- Job: hold the bearing of an idler gear on the upper end of a fixed, upright stud in the gear case of a lapping machine.
- Datum: the top face of the bearing's inner ring, 40 mm in the bore and 52 mm across. Outside this lie the seal and the turning outer ring.
- The stud ends 1 mm below the datum. One M10 cap screw in its middle, with a spring washer 16 mm across under the head, pulls the part down.
- The gear's lip, 72 mm in the bore, turns round the part and reaches 7.8 mm above the datum.
- Load: the screw's clamping force. The spur teeth give no thrust, and the gear's weight rests on the stud's shoulder.
- Dripping gear oil.
- 40 a year.

The part has to pass the pull of an M10 screw to a ring whose bore is 40 mm. A standard M10 washer, 20 mm across, would drop into that bore, so this is a plain disc 50 mm across with an 11 mm hole.

It covers 5 mm of the inner ring all round and stops 1 mm short of the ring's edge, clear of the seal. The turning lip is 11 mm away. As the stud ends 1 mm low, the disc presses on the ring and not on the stud.

It is laser-cut from 8 mm C45 plate, which bridges the 12 mm between the spring washer's edge and the ring. It stands the screw's full pull: at the usual 49 N m for class 8.8 this is about 25 kN. A 5 mm disc would yield right through and dish at about 22 kN (340 N/mm² x 39 x 5² / 4 mm³, over a lever of 12 mm / π); at 8 mm it takes about 56 kN. An M10 x 25 screw still reaches 13.5 mm into the stud. The disc's upper face stands 0.2 mm above the top of the gear's lip, which does no harm, as the lip turns 11 mm away. Tumbling takes off the burr, so that it lies flat on the ring, and it is blackened.

The model, in CadQuery:

```python
"""Idler washer."""

import cadquery as cq

# The washer's hole, diameter and thickness, in mm.
bore = 11
d = 50
b = 8

washer = cq.Workplane("XY").circle(d / 2).circle(bore / 2).extrude(b)

result = washer
```
